Between the dark knee and the dark claw of a toy spider's leg sits a section that must show as a bright silver band. r runs outward from the hip axis, z up from the floor, in mm.

1. Knee socket: 6.85 wide at z = 58, sides spreading 0.75° each downward; end wall at r = 48.3; ceiling at z = 57.8 from r = 56 to the knee's outer face. That face is round: r = 59 at z = 57.8, 60 at z = 52 and 54 at z = 38. A 2.9 peg hangs at r = 52.6 down to z = 44.
2. Claw socket: 7.35 wide at z = 40.3, narrowing upward by the same angle. It is entered by a window up to z = 52.1 at r = 80 to 81.7, and closed at r = 89.1. A 2.9 peg hangs at r = 85.3 down to z = 41.
3. The joints are permanent, and no gap may show.
4. A child may pull it outward with 90 N at r = 68.
5. 800,000 a year.

The band is a separate ABS moulding so that it can be sprayed silver alone. Both ends are masked, because cement needs bare plastic.

It is a bar 7.2 mm wide at its lower edge with sides leaning 0.75°, the same as the sockets, so both ends slide in with little gap. Each end has a 3.05 mm hole for its neighbour's peg, which sets position while the cement cures. The top is cut down to z = 51 and z = 47 where these holes start.

Underneath it is hollow, 4 mm wide, which leaves walls of about 1.4 mm and an even section between the ends. Between each hole and the hollow 3 to 3.5 mm of plastic remain: this sets the cooling time and may sink a little, nearly all of it inside the sockets. The parting runs along the lower edge, out of sight, and no slide is needed.

The 90 N pull goes only into the knee joint. Over some 270 mm² of cemented cheek, 135 on each side, that is about 0.33 MPa. A small round dimple marks the top near the knee.

CAD program (CadQuery, mm):

```python
"""Link."""

import math
import cadquery as cq

DRAFT = 0.75
LINK = [(49, 37.2, 58, 3.6, 0.9, 0.9), (58, 38.8, 57.7, 3.6, 0.9, 0.9), (68, 40.3, 55.9, 3.6, 0.9, 0.9), (80, 40.3, 52, 3.6, 0.9, 0.9), (89, 39, 48, 3.6, 0.9, 0.9)]
LINK_PEGS, LINK_PEG_D = [(52.6, 51), (85.3, 47)], 3  # distance, z of the socket's top
LINK_DIMPLE = 62.5


def pin(d, root, tip, distance, draft=DRAFT):
    """A drafted round, d across at the tip: the pin that forms a hole."""
    way = math.copysign(1, tip - root)
    wide = d / 2 + abs(tip - root) * math.tan(math.radians(draft))
    return cq.Solid.makeCone(wide, d / 2, abs(tip - root), cq.Vector(distance, 0, root), cq.Vector(0, 0, way))


def sideways(points, half):
    """A side view (distance, z), drawn out to both sides."""
    return cq.Workplane("XZ").polyline(points).close().extrude(half, both=True)


def limb(rows, lean=DRAFT, ruled=False):
    """A loft through upright sections with drafted sides and round upper corners."""
    sections = []
    for r, under, over, half, across, down in rows:
        top = half - (over - under) * math.tan(math.radians(lean))
        section = (
            cq.Workplane("YZ", origin=(r, 0, 0))
            .moveTo(half, under)
            .lineTo(top, over - down)
            .bezier([(top, over), (top - across, over)], includeCurrent=True)
            .lineTo(across - top, over)
            .bezier([(-top, over), (-top, over - down)], includeCurrent=True)
            .lineTo(-half, under)
            .close()
        )
        sections.append(section.val())
    return cq.Workplane(obj=cq.Solid.makeLoft(sections, ruled))


def hollow(ceiling, width, top):
    """A drafted pocket from below, under a ceiling (distance, z); it has its width at the height top."""
    lean = math.tan(math.radians(DRAFT))
    (first, high), (last, low) = ceiling[0], ceiling[-1]
    return (
        cq.Workplane("YZ")
        .polyline([
            (-width / 2 - (top + 20) * lean, -20),
            (width / 2 + (top + 20) * lean, -20),
            (width / 2 - 30 * lean, top + 30),
            (30 * lean - width / 2, top + 30),
        ])
        .close()
        .extrude(130)
        .intersect(sideways([(first - (high + 20) * lean, -20), *ceiling, (last + (low + 20) * lean, -20)], 10))
    )


(inner, inner_top), (outer, outer_top) = LINK_PEGS
link = (
    limb(LINK)
    .intersect(sideways([(49.1, 30), (88.9, 30), (88.6, outer_top), (82.2, outer_top), (81.9, 60), (56.5, 60), (56.2, inner_top), (49.4, inner_top)], 5))
    .cut(hollow([(57.8, 56.1), (68, 54.3), (80.6, 50.1)], 4, 55))
)
for r, top in LINK_PEGS:
    link = link.cut(pin(LINK_PEG_D + 0.05, top + 1, top - 7.5, r, 0.5))
for r, top in LINK_PEGS:
    link = link.cut(pin(LINK_PEG_D + 0.4, 30, top - 7.4, r))
link = link.cut(cq.Workplane("XZ", origin=(LINK_DIMPLE, 0, 58.9)).sphere(2.2))

result = link
```
